A calcium fluoride disc, 38 mm across and 6 mm thick, has to be carried inside a steel vacuum flange without feeling the flange move when bolted and baked. Taking the flange's shoulder as datum: the shoulder has a 38.5 mm bore to be continued flush and sealed from inside; a 39.6 mm pocket with a 0.2 mm corner radius surrounds the part; the disc's lower face lies at 3.3 mm, and its top 2 mm of edge must stay free for a centring collar. The atmosphere presses the disc toward the shoulder with 130 N. Adhesive needs 0.15 mm under the disc and 0.25 mm round it, and must stay out of a 32 mm clear view. Temperatures run from -20 to 120 °C; crystal and flange grow 18.9 and 16 millionths a kelvin. The narrowest boring tool is 0.66 mm wide, and 400 are needed a year.

The part must be stiff enough to carry 130 N but soft against a moving flange. A 0.25 mm wall does both: the load is only 130 / 30.4 mm² = 4.3 MPa of compression, while bending from the foot fades along the 2.4 mm of wall below the ledge. Annealed 304L grows 17.3 millionths, between flange and crystal, and welds well.

Only the foot touches the flange. It is 39.54 mm across and 0.5 mm thick, with a 0.15 mm chamfer at the pocket's rounded corner. The wall, 39 mm outside, stands 0.3 mm clear.

The ledge carries a land from 36.5 to 37 mm, raised 0.15 mm, which seats the crystal, sets the adhesive's thickness and dams it off the view. The bed outside the land is 0.75 mm wide, so the 0.66 mm tool fits. At 7 mm long, the ring leaves 2.3 mm of crystal free.

It is turned on the end of a thick pipe, all diameters in one chucking, so no jaw bends the wall.

The part in FreeCAD (millimetres):

```python
"""Weld ring."""

import FreeCAD as App
import Part
from FreeCAD import Vector

BORE_D = 38.5
EDGE_BREAK = 0.15
CORNER_R = 0.2  # turned inside corners
WINDOW_Z = 6.3  # its seat is at mid-thickness, where bolting moves the flange's bore least
RING_Z = 3  # the shoulder; this and WINDOW_Z are depths from the flange's vacuum face
RING_L = 7  # leaves the crystal's edge free for a centring collar
RING_WALL = 0.25
RING_D = BORE_D + 2 * RING_WALL
RING_GAP = 0.3  # free of the flange and open to the air
POCKET_D = RING_D + 2 * RING_GAP  # leaves solid metal behind the edge on the flange's vacuum face that bites the gasket
FOOT_T = 0.5
FOOT_PLAY = 0.06  # centres the ring for the weld
FOOT_D = POCKET_D - FOOT_PLAY
VIEW_D = 36.5  # the ledge's bore
LEDGE_T = 0.25
LAND_D = 37  # a raised land on the ledge seats the crystal and dams the epoxy off the view
LAND_H = 0.15  # sets the bond's thickness under the crystal
FINE_BREAK = 0.05
SEAT_H = WINDOW_Z - RING_Z  # the land's top, from the foot
LEDGE_H = SEAT_H - LAND_H


def circles(piece, d):
    """The circular edges of diameter d, from the vacuum side to the air side."""
    edges = [e for e in piece.Edges if isinstance(e.Curve, Part.Circle) and abs(2 * e.Curve.Radius - d) < 0.01]
    return sorted(edges, key=lambda e: e.CenterOfMass.z)


profile = [
    (BORE_D, 0),
    (FOOT_D, 0),
    (FOOT_D, FOOT_T),
    (RING_D, FOOT_T),
    (RING_D, RING_L),
    (BORE_D, RING_L),
    # ledge and land
    (BORE_D, LEDGE_H),
    (LAND_D, LEDGE_H),
    (LAND_D, SEAT_H),
    (VIEW_D, SEAT_H),
    (VIEW_D, LEDGE_H - LEDGE_T),
    (BORE_D, LEDGE_H - LEDGE_T),
]
points = [Vector(d / 2, 0, z) for d, z in profile]
face = Part.Face(Part.makePolygon(points + points[:1]))
ring = face.revolve(Vector(0, 0, 0), Vector(0, 0, 1), 360)
ring = ring.makeFillet(CORNER_R, circles(ring, BORE_D)[1:3] + [circles(ring, RING_D)[0]])

ring = ring.makeChamfer(EDGE_BREAK, [circles(ring, FOOT_D)[0]])
# the edges that the crystal passes and lies on
ring = ring.makeChamfer(FINE_BREAK, [circles(ring, d)[-1] for d in (BORE_D, LAND_D, VIEW_D)])

result = ring
Part.show(result)
```
